The roof of a small quadcopter holds the battery on its upper face and the video equipment below.

Datum: plate centre, underside; +y to the tail; mm.
- M2 posts at (±12.3, -42.3) and (±12.3, 42.8).
- Transmitter on M2 screws, 25.5 square, their heads 1.3 high on the upper face; also allow a 20 square pattern.
- Antenna block on M2 screws at (±10.8, 38). It rises through the plate from y = 31.7 back, up to 15.4 wide.
- Four rubber dampers at (±16, -38.5) and (±14, -21.5), with 3 mm necks and heads 4.8 across and 0.7 thick. The heads must not touch the battery.
- At full tilt the camera rises through the plate's level from y = -34 to -46, narrow at the rear and 20 wide in front.
- A battery strap, 10 wide, passes round the middle.
- The battery presses down with 4 N.
- Low cost; it must not conduct; 2,000 a year.

Phenolic laminate, 1.5 mm thick and routed, is cheap and does not conduct. The weakest place is the waist, where the strap passes: 21.2 mm wide, less a 10 mm window. The battery's 4 N over the 85 mm between posts gives 85 N mm, so the remaining 11.2 mm sees 20 MPa.

The waist runs straight for 11 mm, so the 10 mm strap cannot wander. Damper holes are 3 mm with pockets 5 mm across and 0.7 mm deep, so the heads lie flush with the upper face. The transmitter's screw heads stand 1.3 mm above it and hold the battery clear of them.

The nose is a V that widens forward, following the camera's round front. Its two horns are bevelled at 60° on the inside for the last of the tilt. The tail is notched for the antenna block. Shallow recesses, 0.5 mm deep, are cut in the upper face.

The model, in CadQuery:

```python
"""Top plate."""

from math import radians, sin, tan
import cadquery as cq

M2_CLEAR = 2.2
TOP_T = 1.5
STANDOFF_X, STANDOFF_FRONT, STANDOFF_REAR = 12.3, -42.3, 42.8
STANDOFFS = [(side * STANDOFF_X, y) for y in (STANDOFF_FRONT, STANDOFF_REAR) for side in (1, -1)]
TAIL = [(15.1, 14.8, 2.5), (15.1, 20.6, 1.5), (14, 22.2, 1.5), (14, 34, 1.5), (15.1, 35.8, 1.5), (15.1, 45.5, 2.5), (4.2, 45.5, 1.5)]
STACK = 20  # the standard 20 x 20 board pattern
DAMPERS = [(16, -38.5), (14, -21.5)]
TOP_OUTLINE = [(5.2, -31.6, 1.5), (10.8, -44.9, 1.3), (13.9, -44.9, 2), (15.2, -41.9, 1.5), (19.3, -41.5, 3.1), (19.3, -35.6, 3.1), (13.8, -34.9, 1.3),
               (13.8, -25.6, 1.3), (17.3, -23.9, 3.2), (17.3, -19.5, 3), (15.1, -18, 1.5), (15.1, -10.6, 2), (10.6, -7, 3), (10.6, 7, 3), (15.1, 10.6, 2),
               *TAIL[1:5], (15.1, 46.3, 2.8), (9.6, 46.3, 2.4), (8.3, 40, 3), (7.4, 34.4, 3), (2.5, 31.5, 3)]
TOP_WINDOW, TOP_WINDOW_R, RECESS_DEPTH, RECESS_R = 10, 2.5, 0.5, 0.8
RECESSES = [[(9.6, -31), (9.6, -16.3), (2.7, -9.8), (2.7, -16.5), (4.4, -19.3), (4.4, -27)], [(2.2, 12.3), (7.8, 15.8), (7.8, 25.4), (2.2, 21.7)]]
VTX_PATTERN = 25.5  # the standard 25.5 x 25.5 transmitter pattern
HOLDER_SCREWS = [(10.8, 38), (-10.8, 38)]
RELIEF_AT, RELIEF_D, RELIEF_ANGLE = (5.9, -44.1), 10, 60  # bevels under the horns clear the camera's clip-on filter at full tilt
DAMPER_NECK = 3
DAMPER_HEAD_T = 0.7
DAMPER_POCKET = 5


def profile(corners, z=0):
    """A closed outline at height z through rounded corners (x, y, radius)."""
    outline = cq.Workplane("XY", origin=(0, 0, z))
    points = [cq.Vector(x, y) for x, y, _ in corners]
    for i, (x, y, radius) in enumerate(corners):
        corner = points[i]
        back = (points[i - 1] - corner).normalized()
        ahead = (points[(i + 1) % len(points)] - corner).normalized()
        half_angle = back.getAngle(ahead) / 2
        setback = radius / tan(half_angle)
        start = corner + back * setback
        middle = corner + (back + ahead).normalized() * (radius / sin(half_angle) - radius)
        end = corner + ahead * setback
        outline = outline.lineTo(start.x, start.y) if i else outline.moveTo(start.x, start.y)
        outline = outline.threePointArc((middle.x, middle.y), (end.x, end.y))
    return outline.close()


def both_sides(half):
    return half + [(-x, *rest) for x, *rest in reversed(half) if x]


def square(pitch):
    return [(x * pitch / 2, y * pitch / 2) for y in (-1, 1) for x in (1, -1)]


window = cq.Workplane("XY").rect(TOP_WINDOW, TOP_WINDOW).extrude(TOP_T).edges("|Z").fillet(TOP_WINDOW_R)
relief = cq.Solid.makeCone(RELIEF_D / 2, RELIEF_D / 2 - TOP_T / tan(radians(RELIEF_ANGLE)), TOP_T)
reliefs = cq.Workplane("XY").pushPoints(both_sides([RELIEF_AT])).eachpoint(lambda loc: relief.moved(loc))

plate = (
    profile(both_sides(TOP_OUTLINE))
    .extrude(TOP_T)
    .cut(window)
    .faces(">Z")
    .workplane(origin=(0, 0, TOP_T))
    .pushPoints([*STANDOFFS, *square(STACK), *square(VTX_PATTERN), *HOLDER_SCREWS])
    .hole(M2_CLEAR)
    .faces(">Z")
    .workplane(origin=(0, 0, TOP_T))
    .pushPoints(both_sides(DAMPERS))
    .cboreHole(DAMPER_NECK, DAMPER_POCKET, DAMPER_HEAD_T)
    .cut(reliefs)
)
for recess in RECESSES:
    for side in (1, -1):
        plate = plate.cut(profile([(side * x, y, RECESS_R) for x, y in recess], TOP_T).extrude(-RECESS_DEPTH))

result = plate
```
